This is the long member that carries three spray nozzles out to one side of a drone. It swings on a vertical hinge for transport. Distances run outward from the hinge's axis.

- Root: a socket bored 15.1 mm, from 18 to 58 mm, with a horizontal M3 bolt at 40 mm.
- Nozzle clamps, bored 15.1 mm and 18 mm long, centred at 170, 587 and 990 mm.
- A clamp of the same size at 552 mm holds a stay, which gives support up and down only.
- A 20 N knock at the tip may come from any side.
- Farm chemicals run over it.
- 240 a year.

A sideways knock is the worst case, because the stay does not help there. The arm from tip to socket mouth is 944 mm, so 20 N gives 18.9 N m.

The fittings call for a 15 mm tube. With a 1.5 mm wall its section modulus is 196 mm³, and the stress is 97 MPa. An upward or downward knock bends it most at the stay, with 9 N m and 46 MPa.

I take 7075-T6, which yields at about 500 MPa. That leaves reserve for rough handling at about 175 g a tube. It is anodised, since this alloy resists chemicals poorly when bare.

The tube is sawn to 984 mm: from the socket's bottom at 18 mm to 1,002 mm, just past the last clamp. One 3.4 mm hole, 22 mm from the root, takes the bolt. The clamps grip anywhere, so they need no holes.

The part in FreeCAD (millimetres):

```python
"""Boom tube, along z from its root, which lies 18 mm out from the hinge's axis; y is horizontal.

HINGE_X and BOOM_TIP are measured from the drone's middle, KNUCKLE_MOUTH and KNUCKLE_BOLT from the hinge's axis,
and KNUCKLE_DEPTH from the socket's mouth inward.
"""

import FreeCAD as App
import Part
from FreeCAD import Vector

CLEAR = {3: 3.4, 4: 4.5, 5: 5.5}  # clearance holes by thread
HINGE_X = 170
BOOM_D = 15
BOOM_WALL = 1.5
BOOM_TIP = 1172
KNUCKLE_MOUTH = 58
KNUCKLE_DEPTH = 40
KNUCKLE_BOLT = 40
BOOM_START = HINGE_X + KNUCKLE_MOUTH - KNUCKLE_DEPTH
BOOM_CROSS_HOLES = [(HINGE_X + KNUCKLE_BOLT - BOOM_START, CLEAR[3], "Y")]
d = BOOM_D
wall = BOOM_WALL
length = BOOM_TIP - BOOM_START
holes = BOOM_CROSS_HOLES

piece = Part.makeCylinder(d / 2, length).cut(Part.makeCylinder(d / 2 - wall, length))
for z, size, axis in holes:
    if axis == "X":
        hole = Part.makeCylinder(size / 2, 2 * d, Vector(-d, 0, z), Vector(1, 0, 0))
    else:
        hole = Part.makeCylinder(size / 2, 2 * d, Vector(0, -d, z), Vector(0, 1, 0))
    piece = piece.cut(hole)

result = piece
Part.show(result)
```
